A light detector stands in a housing over a hole in an optical bench plate. The gap under the housing must be closed to light.

- The housing's underside is flat, 46 x 44 mm, with a 34 mm bore.
- The plate has a 34 mm hole on the same axis. Two M3 threaded holes also go through it, 21.5 mm to either side of that axis, below the housing's 44 mm width; they take the screws of the detector's socket from below.
- The housing is screwed sideways to a neighbouring casting, which holds it nominally 1 mm above the plate. That gap varies a little from one instrument to the next.
- The detector's 32.2 mm base passes through both holes from below and must not rub.
- The seal stays on the housing when it is lifted off. Nothing presses the housing down.
- 1,000 a year.

Because the housing hangs from its side, the seal has to fill a gap that varies without pushing the housing up. Soft black foam does that: it is 1.5 mm thick and squeezed to 1 mm, so it still touches if the gap opens somewhat.

It is a plain ring, 44 mm outside, the widest circle that fits under the housing. The 34 mm bore matches both holes and leaves 0.9 mm round the detector's base. That makes a band 5 mm wide, which light would have to cross. The two M3 holes cut under its rim, to 20 mm from the axis, so there only 3 mm of squeezed foam is left between the outside and the bore.

The foam is self-adhesive, so it stays on the housing. A laser cuts it from sheet and needs no die.

The part in OpenSCAD (millimetres):

```openscad
// Detector gasket.

$fn = 96;

PMT_HOUSING = [46, 44, 74];
PMT_BORE = 34;
GASKET_T = 1.5;
eps = 0.01;

d = PMT_HOUSING[1];
t = GASKET_T;
bore = PMT_BORE;

difference() {
    cylinder(d = d, h = t);
    translate([0, 0, -eps])
        cylinder(d = bore, h = t + 2 * eps);
}
```
